- Work surface and roof of a robot training bench. Electrics lie below, so dropped screws and drips must not get through.
- Datum: table centre, x across, y to the rear.
- Frame below, 1,000 × 1,150 mm: M8 threads at (±455, ±530); M6 slot nuts at (±485, ±200) and (±150, ±560). Nothing may stand proud.
- Exercises: M8 screws on a 100 mm grid that includes (-425, -500), entering up to 10 mm.
- Robot stand: four M8 × 25 bolts through its 12 mm foot, at x -325 and -225, y 200 and 300. It brings 19 kg and a 38 N m tilt.
- Fixture dowels, 6 mm, reaching 8 mm down: x -345 and -205 at y -45 and at y -345; x -45 and 95 at y 445.
- Cable grommets for 40 mm holes at (440, 330) and (-275, -210). M5 earth point below at (345, 250).
- At most 60 kg. 60 a year.

The surface must take screws anywhere and still be a closed roof, so the threads are blind. M8 needs 12 mm of thread for a screw that enters 10. The hole ends flat at 14, because a drill's point would break through, and 1 mm of floor remains: that makes the plate 15 mm thick.

In aluminium 6061 it weighs 1.0 × 1.15 × 0.015 × 2,700 = 47 kg. Steel would weigh 135 kg.

It is milled from one plate, with 9 × 11 grid holes. The four under the robot stand go right through, because their bolts enter 25 - 12 = 13 mm and the grid's thread ends at 12. The bolts keep dropped parts out, but a bare thread lets drips seep down to the electrics, so they go in with thread sealant. A through hole for the earth screw would leak in the same way. It is blind: 12 mm deep from below, with 10 mm of thread, which leaves 3 mm of roof. The plate is turned over for this one hole. The frame's M8 screws are countersunk and its M6 heads sink 7 mm, so exercises can stand over them.

The six dowel holes are 6.05 mm wide and 10 deep. The 0.05 mm of play lets a fixture drop on by hand and still return to its place. But two round holes 140 mm apart would forgive only 0.05 mm of difference in spacing; at ±0.05 mm in table and fixture it can reach 0.1 mm, and the fixture would jam. So one hole of each pair, at x -205 or -45, is a slot along x, 6.05 mm wide and 6.5 mm long, which forgives 0.25 mm either way. The round hole places the fixture, and the slot only keeps it from turning. Lead-ins of 0.5 mm guide the pins.

The model, in build123d:

```python
"""Table."""

from itertools import product as combinations
from build123d import *

UP = (0, 0, 1)
DOWN = (0, 0, -1)
RIGHT = (1, 0, 0)
FRONT = (0, -1, 0)
BACK = (0, 1, 0)
CUT = Mode.SUBTRACT
LEAD_IN = 0.5
CLEAR = {3: 3.4, 4: 4.5, 5: 5.5, 6: 6.6, 8: 9}
HEAD_D = {3: 5.5, 4: 7, 5: 8.5, 6: 10, 8: 13}
TABLE_W, TABLE_D, TABLE_T = 1000, 1150, 15
GRID, GRID_X, GRID_Y, GRID_COLUMNS, GRID_ROWS = 100, -425, -500, 9, 11
GRID_THREAD, GRID_DRILL = 12, 14  # the grid's holes are blind, so nothing falls or drips into the cabinet
CABLE_HOLES = [(440, 330), (-275, -210)]
CABLE_HOLE_D = 40
CELL = 30
UPRIGHT_X, UPRIGHT_Y = TABLE_W / 2 - CELL, TABLE_D / 2 - CELL
RAIL_X, RAIL_Y = UPRIGHT_X + CELL / 2, UPRIGHT_Y + CELL / 2
ROBOT_X = -207
ROBOT_Y = 268
RISER_T = 12
MAGAZINE_AT = (-275, -345)
PALLET_AT = (-275, -15)
SPARE_PALLET_AT = (25, 415)
MODULE_DOWEL_X = 70
MODULE_DOWEL_HOLE = 6.05
MODULE_DOWEL_SLOT = (6.5, MODULE_DOWEL_HOLE)  # one dowel of a fixture sits in a round hole; the other only clocks it, in a slot that points at the first
PALLET_DOWEL_Y = -30


def spots(points, way=UP, along=None):
    """A place at each point, its z axis along way."""
    return [Plane(p, x_dir=along, z_dir=way).location for p in points]


def grid(xs, ys, zs, way=UP, along=None):
    return spots(combinations(*(v if isinstance(v, (tuple, list)) else (v,) for v in (xs, ys, zs))), way, along)


def both(v):
    return (-v, v)


def within(frames, places, lift=0):
    """The places as they lie in each frame, moved along their own axes by lift."""
    return [frame * place * Pos(0, 0, lift) for frame in (frames if isinstance(frames, list) else [frames]) for place in places]


def lifted(places, lift):
    return within(Location(), places, lift)


GRID_HOLES = grid([GRID_X + GRID * i for i in range(GRID_COLUMNS)], [GRID_Y + GRID * j for j in range(GRID_ROWS)], 0)
TABLE_CORNERS = grid(both(UPRIGHT_X - CELL / 2), both(UPRIGHT_Y - CELL / 2), 0)
TABLE_SIDES = grid(both(RAIL_X), both(200), 0, UP, BACK)
TABLE_ENDS = grid(both(150), both(RAIL_Y), 0, UP, RIGHT)
RISER_BOLTS = grid([GRID_X + GRID * i - ROBOT_X for i in (1, 2)], [GRID_Y + GRID * j - ROBOT_Y for j in (7, 8)], RISER_T)
PALLET_DOWELS, MAGAZINE_DOWELS = grid(both(MODULE_DOWEL_X), PALLET_DOWEL_Y, 0), grid(both(MODULE_DOWEL_X), 0, 0)
DOWEL_HOLES = within([Pos(*PALLET_AT), Pos(*SPARE_PALLET_AT) * Rot(0, 0, 180)], PALLET_DOWELS) + within(Pos(*MAGAZINE_AT), MAGAZINE_DOWELS)
TABLE_EARTH = grid(345, 250, -TABLE_T, DOWN, FRONT)


def block(x0, x1, y0, y1, z0, z1, r=0, mode=Mode.ADD):
    """A box between those faces, its upright edges rounded by r."""
    with BuildSketch(Plane(((x0 + x1) / 2, (y0 + y1) / 2, z0))) as plan:
        RectangleRounded(x1 - x0, y1 - y0, r) if r else Rectangle(x1 - x0, y1 - y0)
    return extrude(plan.sketch, z1 - z0, mode=mode)


def slab(w, d, z0, z1, r=0, mode=Mode.ADD):
    return block(-w / 2, w / 2, -d / 2, d / 2, z0, z1, r, mode)


def discs(places, d, z0, z1, mode=Mode.ADD):
    with Locations(*lifted(places, (z0 + z1) / 2)):
        Cylinder(d / 2, z1 - z0, mode=mode)


def cones(places, d0, d1, z0, z1, mode=Mode.ADD):
    with Locations(*lifted(places, (z0 + z1) / 2)):
        Cone(d0 / 2, d1 / 2, z1 - z0, mode=mode)


def holes(places, d, depth):
    discs(places, d, -depth, 0, CUT)


def seats(places, d, depth):
    """A fitting bore with its lead-in."""
    holes(places, d, depth)
    cones(places, d, d + 2 * LEAD_IN, -LEAD_IN, 0, CUT)


def slots(places, length, width, depth, turn=0):
    for place in places:
        with BuildSketch(Plane(place)) as plan:
            SlotOverall(length, width, rotation=turn)
        extrude(plan.sketch, -depth, mode=CUT)


def slotted_seat(place, length, width, depth, turn=0):
    """A fitting slot with its lead-in."""
    slots([place], length, width, depth, turn)
    with BuildSketch(Plane(place)) as mouth:
        SlotOverall(length + 2 * LEAD_IN, width + 2 * LEAD_IN, rotation=turn)
    extrude(mouth.sketch, -LEAD_IN, taper=45, mode=CUT)


def counterbored(places, m, depth, sink):
    holes(places, CLEAR[m], depth)
    holes(places, HEAD_D[m] + 1, sink)


def countersunk(places, m, depth):
    holes(places, CLEAR[m], depth)
    cones(places, CLEAR[m], 2.24 * m, (CLEAR[m] - 2.24 * m) / 2, 0, CUT)


with BuildPart() as table:
    slab(TABLE_W, TABLE_D, -TABLE_T, 0, 2)
    holes(GRID_HOLES, 8, GRID_THREAD)
    holes(GRID_HOLES, 6.8, GRID_DRILL)
    holes(within(Pos(ROBOT_X, ROBOT_Y, -RISER_T), RISER_BOLTS), 8, TABLE_T)  # the riser's bolts fill these four, with thread sealant
    seats(DOWEL_HOLES[::2], MODULE_DOWEL_HOLE, 10)
    for place in DOWEL_HOLES[1::2]:
        slotted_seat(place, *MODULE_DOWEL_SLOT, 10)
    countersunk(TABLE_CORNERS, 8, TABLE_T)
    counterbored(TABLE_SIDES + TABLE_ENDS, 6, TABLE_T, 7)
    holes(TABLE_EARTH, 5, 10)
    holes(TABLE_EARTH, 4.2, 12)  # blind too, from below
    holes(spots(CABLE_HOLES), CABLE_HOLE_D, TABLE_T)

result = table.part
```
